Four of these corner posts carry a wheeled tote rack, so 400 a year. Heights are from the floor. Horizontal rails are clamped to the post at levels from 132 to 1,518 mm; each clamp grips 33 mm of its length, half above and half below the rail. The longest stretch without a rail is 687 mm; between rails that run the same way it is 787 mm, on the front posts. The clamps are bought for 28 mm lean tube: a 24 mm round core with four dovetail ribs at right angles, 9 mm wide at the top. Stock soft plugs for a 20 mm bore close the ends. The loaded rack weighs 66 kg, and people push it at the top with 100 N. It must be light, stay clean to the touch, and let rails be moved later without drilling. Overall height at the post must stay under 1,600 mm.

Rails that can be moved without drilling call for a constant section, so the post is a length of ribbed tube in 6063-T6: extruded, sawn and anodised. The clamps fix the outside and the plugs the 20 mm bore, which leaves a 2 mm wall between the ribs.

That wall is ample. A rail holds the post only against a push along that rail, so the stretch that counts is 787 mm. A push of 100 N, shared by four posts, bends it with 25 × 787 / 2 = 9,840 N mm. The core alone has a section modulus of 703 mm³, so it bears 14 MPa. Weight is about 160 N a post, against a buckling load of several kilonewtons.

The length follows from the end clamps. They reach down to 115.5 mm and up to 1,534.5 mm, so the post runs from 115 to 1,535 mm: 1,420 mm. Both clamps then grip over their full length and almost nothing sticks out.

There are no holes. Saw cuts are the only machining, and anodising stops the grey rub-off of bare aluminium.

CAD program (CadQuery, mm):

```python
"""Upright. Its lower end, 115 mm above the floor, is z = 0."""

import math
import cadquery as cq

TUBE_D, TUBE_CORE_D, TUBE_BORE_D, RIB_TOP, RIB_ROOT = 28, 24, 20, 9, 7.5
UPRIGHT_LOW_Z, UPRIGHT_TOP_Z = 115, 1535


def tube_outline(core=TUBE_CORE_D):
    """The outside of the 28 mm lean tube: a round core with four dovetail ribs."""
    top, root = (math.sqrt(TUBE_D**2 - RIB_TOP**2) / 2, RIB_TOP / 2), (math.sqrt(core**2 - RIB_ROOT**2) / 2, RIB_ROOT / 2)
    mid = core / 2 * math.sqrt(0.5)
    outline = cq.Workplane("XY").moveTo(top[0], -top[1])
    for c, s in [(1, 0), (0, 1), (-1, 0), (0, -1)]:

        def turned(x, y):
            return (c * x - s * y, s * x + c * y)

        outline = (
            outline.threePointArc(turned(TUBE_D / 2, 0), turned(*top))
            .lineTo(*turned(*root))
            .threePointArc(turned(mid, mid), turned(root[1], root[0]))
            .lineTo(*turned(top[1], top[0]))
        )
    return outline.close()


UPRIGHT_LENGTH = UPRIGHT_TOP_Z - UPRIGHT_LOW_Z
length = UPRIGHT_LENGTH

bore = cq.Workplane("XY").circle(TUBE_BORE_D / 2).extrude(length)
result = tube_outline().extrude(length).cut(bore)
```
